One straight member crosses an aircraft's pod and carries both stub wings. Span is measured from the centreline.
- Each wing has its own spar, a 29 mm tube, which slides in from outboard to span 190. An M5 bolt, running fore and aft at span 260, holds it.
- Two clamps on a bulkhead hold the member at span ±100, each 14 mm wide. They will be bored to suit.
- It passes through the pod's sides by 34 mm holes, which it must not touch.
- The wing fairing leaves room for it out to span 275.
- Load: 105 N of propeller thrust at span 733, on either side, forward.
- Wings come off for repair.
- 50 a year.

The wing spars plug into this one, so it is a tube with a bore just over 29 mm. The pod's holes cap the outside. A tube of 32 mm with a 1.4 mm wall has a bore of 29.2 mm, a sliding fit, and leaves 1 mm all round in the skin.

The worst bending is at the clamp's outer edge: 105 N x 626 mm = 66 N m. On a section modulus of 987 mm³ that is 67 MPa, far below what 7075-T6 bears, so the wall is set by fit and handling more than by strength.

It is sawn to 540 mm, which gives each wing spar 80 mm of socket and spreads its couple. A 5.1 mm cross-hole at span ±260 takes the bolt. It lies 10 mm from the end, where this tube carries little bending.

CAD program (CadQuery, mm):

```python
"""Centre spar. z runs along the span from the pod's centreline, y aft."""

import cadquery as cq

CENTRE_SPAR = 32
CENTRE_WALL = 1.4
WING_JOINT = 270
SPAR_BOLT = 260

spar = (
    cq.Workplane("XY")
    .circle(CENTRE_SPAR / 2)
    .circle(CENTRE_SPAR / 2 - CENTRE_WALL)
    .extrude(WING_JOINT, both=True)
)
bolts = (
    cq.Workplane("XZ")
    .pushPoints([(0, k * SPAR_BOLT) for k in (-1, 1)])
    .circle(5.1 / 2)
    .extrude(CENTRE_SPAR, both=True)
)

result = spar.cut(bolts)
```
